We need a closing piece for the robot's welded frame, two per robot, 40 a year. An axle beam, 25 mm wide and 50 mm high with 3 mm corner radii, comes out through the frame's side in the corner between a post and the lower rail. Take that corner as datum, x aft from the post's face and z up from the rail's top. The beam fills x 0 to 25 and z 0 to 50.

The outer side panel has a window there that reaches to x 31 and z 79, so water and mud can get in past the beam. Close that opening. The panel's foam gasket runs 12 mm wide round the window and needs a seat flush with the frame's outer face. The only load is the gasket's squeeze. It lives outdoors, in road splash.

The opening is L-shaped, behind the beam and above it, so one flat L closes it without a joint between two strips. Its outer edges lie at x 43 and z 91: the window's edge plus the gasket's 12 mm. That leaves a leg 18 mm wide behind the beam and 41 mm of height above it.

It is S235 like the tubes, laser cut and welded to post, rail and beam all round, because any gap would leak behind the gasket. Where the gasket crosses the welds, at the post above z 79 and at the rail behind x 31, they must be ground flush, or the bead would lift the foam off its seat. The inner corner has the beam's 3 mm radius, so the weld gap stays even there. With only foam pressing on it, 1.5 mm is enough. The piece is flat and plain, so the same one serves left and right.

CAD program (CadQuery, mm):

```python
"""Beam collar. Flush with post and rail, it closes the frame behind the window in the tub's side, the robot's outer side panel. It is welded all along post, rail and beam, and the side's gasket seats on it.

x points aft and y up; the origin lies 7 aft of the post's face and 32 above the rail's top.
"""

import cadquery as cq

WHEELBASE = 630
FRONT_X = -WHEELBASE / 2
TYRE_R = 165
AXLE_Z = TYRE_R
TUBE = 25
TUBE_R = 3
TUB_X = 27  # the tub's middle
FRAME_L = 748
FRAME_Z0 = 108
END_X = (TUB_X - (FRAME_L - TUBE) / 2, TUB_X + (FRAME_L - TUBE) / 2)
TUB_T = 1.5
TUB_GASKET_W = 12
BEAM_H = 50
BEAM_X = END_X[0] + TUBE
BEAM_Z = FRAME_Z0 + TUBE + BEAM_H / 2
YOKE_WINDOW = (48, 94)
COLLAR_X1, COLLAR_Z1 = FRONT_X + YOKE_WINDOW[0] / 2 + TUB_GASKET_W, AXLE_Z + YOKE_WINDOW[1] / 2 + TUB_GASKET_W

x0, z0 = BEAM_X - TUBE / 2, BEAM_Z - BEAM_H / 2
corner = (x0 - FRONT_X, z0 - AXLE_Z, 0)
beam = (
    cq.Workplane("XY", origin=corner)
    .rect(2 * TUBE, 2 * BEAM_H)
    .extrude(TUB_T)
    .edges("|Z")
    .fillet(TUBE_R)
)
collar = (
    cq.Workplane("XY", origin=corner)
    .rect(COLLAR_X1 - x0, COLLAR_Z1 - z0, centered=False)
    .extrude(TUB_T)
    .edges("|Z and >X and >Y")
    .fillet(TUBE_R)
    .cut(beam)
)

result = collar
```
